- Carries three M25 cable glands over a window in the floor of an IP65 steel box. It lies inside the box, and the cables come up from below.
- Datum: the window's centre, x across the box, y front to back.
- Window: 150 x 50 mm.
- Studs: six M6, at x = -90, 0, 90 and y = ±40, each on a 13 mm flange that stands 2 mm above the floor.
- Seal: 3 mm foam between floor and plate, to be squeezed by a third.
- Glands: finished holes of 25.3 mm; flanges 31 mm across below, locknuts 32 mm across flats above.
- Load: fitters pull the cables downward.
- Room: 297 mm between the side walls; earth connections begin 63 mm in front of the datum, and the back wall is 83 mm behind it. The plate must enter through a 240 mm square front opening.
- 2,000 are needed each year.

A plate on the inside is pressed onto its seal when someone pulls a cable, so the pull doesn't work against the nuts. At 200 x 100 mm it overlaps the window by 25 mm all round, takes in the six studs, and still passes the 240 mm opening.

It is a flat blank of 2 mm steel, laser-cut and powder coated, with no bends. The nuts pull it down onto the stud flanges, 2 mm above the floor. That squeezes the 3 mm foam by a third, however hard they are tightened.

The gland holes are 50 mm apart on the centreline. A 32 mm locknut measures 37 mm over its corners, so 13 mm stays free between neighbours. The outer gland flanges end 9.5 mm inside the window. Holes are cut at 25.46 mm, since 0.08 mm of powder on the wall closes them to 25.3 mm. The 6.6 mm stud holes likewise still clear M6 after coating.

The model, in CadQuery:

```python
"""Gland plate."""

import cadquery as cq

COAT = 0.08
GLAND_PLATE = (200, 100)
GLAND_HOLE, GLANDS = 25.3 + 2 * COAT, [(-50, 0), (0, 0), (50, 0)]  # IEC 62444 M25
GLAND_STUDS = [(x, y) for x in (-90, 0, 90) for y in (-40, 40)]
PLATE_SHEET = 2
STUD_HOLE = 6.6

result = (
    cq.Workplane("XY")
    .box(*GLAND_PLATE, PLATE_SHEET, centered=(True, True, False))
    .edges("|Z")
    .fillet(6)
    .faces(">Z")
    .workplane(origin=(0, 0, PLATE_SHEET))
    .pushPoints(GLANDS)
    .hole(GLAND_HOLE)
    .pushPoints(GLAND_STUDS)
    .hole(STUD_HOLE)
)
```
